A stepper's height knob draws a rope pulley back and forth through this part, which is welded to the back of the pulley's steel fork, flat for 13 mm between two bends of 6 mm outside radius; that flat is the datum. An 8 mm plate with a 12.5 x 13.5 mm hole has its front face 4 mm from the datum at the highest setting and 13.6 mm at the lowest; behind it an M12 x 1.75 barrel nut, 18 mm across, sits with its middle 16 mm from that front face, and the knob's boss, which meets the stop washer, ends 10.5 mm behind the nut's middle, with the knob's hollow rim 6 mm further back. The rope pulls with 5,500 N, at worst 7,000 N, and rolls the part to and fro in the greased nut at each step; an M6 x 10 screw with a 1.6 mm washer must keep the knob on, and 100,000 are needed a year.

The nut fixes the M12 thread; the travel fixes the length. At the lowest setting the knob's boss ends 13.6 + 16 + 10.5 = 40.1 mm from the datum, so the part is 40.5 mm long and the stop washer just clears the knob.

A collar, 20 mm across and 3 mm thick, gives a long round weld to the fork. It is wider than the plate's hole, so it also ends the travel at the top, with 1 mm left for lifting the nut out of its seat. It overhangs the flat of the fork's back by 3.5 mm on two sides, where the weld must fill a gap of up to 1.1 mm.

I cold head it from C10C steel and roll the thread, which suits this volume and leaves a smooth flank to turn in the nut. The blank is 10.9 mm, the thread's pitch diameter, and stays bare for 3 mm beside the collar, where the rolls can't reach.

The end is tapped M6, 11 mm deep. That leaves about 56 mm² of steel, or 125 MPa if the worst pull acted there. Zinc plating protects it, put on only after it is welded to the fork, since zinc under the arc gives harmful fumes and a porous weld.

The model, in FreeCAD:

```python
"""Stem. A greased M12 stud, welded round its collar to the fork. A washer on its end stops the knob."""

import FreeCAD as App
import Part
from FreeCAD import Vector

COLLAR_D = 20
COLLAR_H = 3
STEM_D = 12
STEM_BLANK = 10.9
STEM_NECK = 3
STEM_L = 37.5
STOP_TAP = 11
STOP_DRILL = 14


def turned(*profile):
    """A profile of (radius, z) revolved about Z."""
    points = [Vector(x, 0, z) for x, z in profile]
    face = Part.Face(Part.makePolygon(points + points[:1]))
    return face.revolve(Vector(0, 0, 0), Vector(0, 0, 1), 360)


def tapped_hole(d, core, tap, drill):
    return turned((0, 0), (d / 2, 0), (d / 2, -tap), (core / 2, -tap), (core / 2, -drill), (0, -drill - 0.3 * core))


r, neck, end = STEM_D / 2, STEM_BLANK / 2, COLLAR_H + STEM_L
stem = turned(
    (0, 0),
    (COLLAR_D / 2, 0),
    (COLLAR_D / 2, COLLAR_H),
    (neck, COLLAR_H),
    (neck, COLLAR_H + STEM_NECK),
    (r, COLLAR_H + STEM_NECK),
    (r, end),
    (0, end),
).cut(tapped_hole(6, 5, STOP_TAP, STOP_DRILL).translated(Vector(0, 0, end)))

result = stem
Part.show(result)
```
